When the robot is dead, one person pushes it away by a handle at its back. The handle lies in an L-shaped recess of the hood: a level arm to grip, and a leg at the left.

Seen from behind, with positions from the centreline and heights from the floor, the level part of the recess runs from 342 left to 236 right and from 808 to 888. The leg's part goes down from it between 342 and 274 left, to 600, where it has widened outward by some 27. The outer corner is rounded to 101.

Four round posts of 20 mm come out of a steel wall: two at 864, 176 to each side, and two at 307 left, at 735 and 650. M6 screws hold the handle to them from behind. A plastic cap, which adds 8 to the length, closes the right end; its 5 mm pin enters from the front, 18 from the handle's end. The wall lies 59 ahead of the handle's axis. Rubber goes over the handle: a grip 36 thick, from 35 to 165 right, and two buffer rings on the leg, 40 thick and 20 long, whose lower ends are at 612, flush with the leg's foot, and at 750.

The push is 400 N forward, midway between the upper posts. Make it for 300 a year.

A hand wants something round, and the recess wants one corner, so this is a steel tube with a single bend. Tube of 30 × 2 mm fills a palm and leaves room for fingers in the recess.

Between the upper posts, 352 apart, 400 N bends it with 400 × 352 / 4 = 35 N·m. The section modulus is 1,155 mm³, so the stress is 30 MPa, far below what S235 carries.

The leg rises 252 from its foot at 612, and the arm runs 531 to the right, to 224. With its cap it ends 4 short of the recess. The bend's radius of 76 on the centreline puts the tube's outside at 91, which follows the recess's corner of 101. It also leaves the tube straight where the posts meet it.

After bending, four 6.6 holes are drilled right through for the M6 screws, and a 5 mm hole in the front wall for the cap's pin. The tube is powder coated.

CAD program (OpenSCAD, mm):

```openscad
// Handle.
// Its origin is the foot of the leg.

$fn = 192;
eps = 0.01;

CLEAR_6 = 6.6;  // ISO 273 medium
ROLL_PIN_D = 5;
HANDLE_D = 30;
HANDLE_Z = 864;
HANDLE_X = [-307, 224];
HANDLE_BEND = 76;
HANDLE_WALL = 2;
CAP_PIN = [23, 18];  // the end cap's pin: from the handle's axis and from its end
HANDLE_POST_X = 176;
HANDLE_POST_Z = [735, 650];
HANDLE_FOOT_Z = 612;

run = HANDLE_X[1] - HANDLE_X[0];
rise = HANDLE_Z - HANDLE_FOOT_Z;

// Places (x, z) of the screws, from the foot of the leg
HANDLE_SEATS = [
    for (side = [1, -1]) [side * HANDLE_POST_X - HANDLE_X[0], rise],
    for (z = HANDLE_POST_Z) [0, z - HANDLE_FOOT_Z]
];

// A round bar along the handle's axis, reaching past both ends by over
module bar(d, over = 0) {
    // leg
    translate([0, 0, -over])
        cylinder(d = d, h = rise - HANDLE_BEND + over + eps);
    // bend
    translate([HANDLE_BEND, 0, rise - HANDLE_BEND])
        rotate([90, 0, 0])
            rotate([0, 0, 90])
                rotate_extrude(angle = 90)
                    translate([HANDLE_BEND, 0])
                        circle(d = d);
    // grip
    translate([HANDLE_BEND - eps, 0, rise])
        rotate([0, 90, 0])
            cylinder(d = d, h = run - HANDLE_BEND + over + eps);
}

// A hole along Y, reaching depth to each side of its place
module bore(place, d, depth) {
    translate(place)
        rotate([90, 0, 0])
            cylinder(d = d, h = 2 * depth, center = true);
}

module handle() {
    difference() {
        bar(HANDLE_D);
        bar(HANDLE_D - 2 * HANDLE_WALL, over = 1);
        bore([run - CAP_PIN[1], HANDLE_D / 2, rise], ROLL_PIN_D, 5);
        for (seat = HANDLE_SEATS)
            bore([seat[0], 0, seat[1]], CLEAR_6, HANDLE_D);
    }
}

handle();
```
